The robot's shoulder on the viewer's right shows as a ball that turns with the arm's shaft. We need its front half, as a cover, for 100 robots a year.

Origin: ball centre; x outward, z up, mm. The halves meet at y = 0, and this one lies toward the viewer.

- The torso leaves a socket of radius 26 with a neck opening 42 across; the flipper's top clears a radius of 25.
- The shaft's head is 34 across from x = -30 to -13.5. Further out it widens to 40, and it ends at x = 6.5. From x = -14.3 to that end it has flats at z = ±12.5. Underneath it has a flat at z = -11 from x = -24 to -13.3.
- The back half has 2.5 holes at (x, z) = (-11, 15.6), (-20.3, -14.4) and (11.2, 13.4).
- A lever 10 wide, centred on the joint, sweeps through the wall from 17 degrees inboard to 65.5 outboard of straight down. A shutter of radius 21.5 turns with it inside; at the arm's upper stop its leading edge stands at x = 14.5, above the joint.

The lever carries the arm's load. This cover only meets hands, but must not slip round the shaft.

As a cover it can be thin: a 24 mm radius with a 2 mm wall. That leaves 2 mm to the socket, 1 mm to the flipper and 0.5 mm to the shutter inside. PA12 powder printing forms the hollow with its bosses in one piece, and nylon takes thread-forming screws directly. The outside is sanded and painted.

A short neck, 38 mm outside and 34 mm inside, fits the shaft's head. The halves stop 0.3 mm short of each other, so the three screws clamp the neck on the shaft before the faces can touch. The lower boss also lies 0.4 mm below the flat under the shaft's head, and blocks the ball if the clamp should slip.

Fully round, the boss at x = -11 would lie only 0.1 mm above the head's upper flat. Powder printing holds about 0.3 mm, so it could foul the shaft. This boss's underside is therefore cut flat at z = 12.9, which leaves 0.4 mm to the shaft and 1.8 mm of nylon under the screw's hole.

This half has half of the lever's slot, which is 11 mm wide in all. It runs from 22 degrees inboard to 68.5 outboard at the inner wall. The ends widen outward over 5 degrees of arc, a slope of about 45 degrees through the wall, so that they lift a fingertip out instead of shearing it.

The model, in CadQuery:

```python
"""Right ball front."""

import math
import cadquery as cq

SEAM = 0.3
PILOT = {2.2: 1.8, 2.9: 2.4}            # for thread-forming screws, which go into nylon only
SMALL_BOSS_D = 6
BALL_R = 24
BALL_WALL = 2
BALL_NECK_X = -23.5
BALL_SCREWS, BALL_PILOT = [(-11, 15.6), (-20.3, -14.4), (11.2, 13.4)], 10
SLOT_W, SLOT_FROM, SLOT_TO, SLOT_R = 11, -22, 68.5, 1.5
SLOT_RAMP = 5                           # each end slopes over this angle, and lifts a fingertip out
CRADLE_D = 34
CRADLE_FLATS = 25                       # across the flats of the shaft's head
BOSS_GAP = 0.4                          # from the upper flat to the boss over it


def round_hinge(radius, angle):
    """x and z of a point at that angle outward from straight down."""
    return radius * math.sin(math.radians(angle)), -radius * math.cos(math.radians(angle))


def lever_slot():
    """The lever's way through the ball's wall, with sloping ends and round corners."""
    ramps = []
    for end, lean in ((SLOT_FROM, -SLOT_RAMP), (SLOT_TO, SLOT_RAMP)):
        foot = cq.Vector(*round_hinge(BALL_R - BALL_WALL, end))
        brink = cq.Vector(*round_hinge(BALL_R, end + lean))
        ramps.append([foot * 2 - brink, brink * 2 - foot])
    return (
        cq.Workplane("XZ")
        .polyline([(0, 0), *ramps[0], round_hinge(3 * BALL_R, (SLOT_FROM + SLOT_TO) / 2), *ramps[1][::-1]])
        .close()
        .extrude(SLOT_W / 2, both=True)
        .edges().filter(lambda e: e.Length() < SLOT_W - 0.5)
        .fillet(SLOT_R)
    )


def ball(radius, neck_d):
    """A ball with a round neck toward the cradle."""
    neck = cq.Workplane("YZ", origin=(BALL_NECK_X, 0, 0)).circle(neck_d / 2).extrude(-BALL_NECK_X)
    return cq.Workplane("YZ").sphere(radius).union(neck)


# bosses, each tied to the wall
bosses = (
    cq.Workplane("XZ")
    .pushPoints([(x, z + math.copysign(SMALL_BOSS_D, z)) for x, z in BALL_SCREWS])
    .slot2D(3 * SMALL_BOSS_D, SMALL_BOSS_D, 90)
    .extrude(BALL_R)
)
# the first is cut flat over the shaft's head
bosses = bosses.cut(
    cq.Workplane("XZ")
    .center(BALL_SCREWS[0][0], CRADLE_FLATS / 2 + BOSS_GAP - SMALL_BOSS_D / 2)
    .rect(SMALL_BOSS_D, SMALL_BOSS_D)
    .extrude(BALL_R)
)

cavity = ball(BALL_R - BALL_WALL, CRADLE_D).cut(bosses)
front_half = cq.Workplane("XY", origin=(BALL_NECK_X, -30, -30)).box(
    30 - BALL_NECK_X, 30 - SEAM / 2, 60, centered=False
)
pilots = cq.Workplane("XZ").pushPoints(BALL_SCREWS).circle(PILOT[2.2] / 2).extrude(BALL_PILOT)

result = (
    ball(BALL_R, CRADLE_D + 2 * BALL_WALL)
    .cut(cavity)
    .intersect(front_half)
    .cut(lever_slot())
    .cut(pilots)
)
```
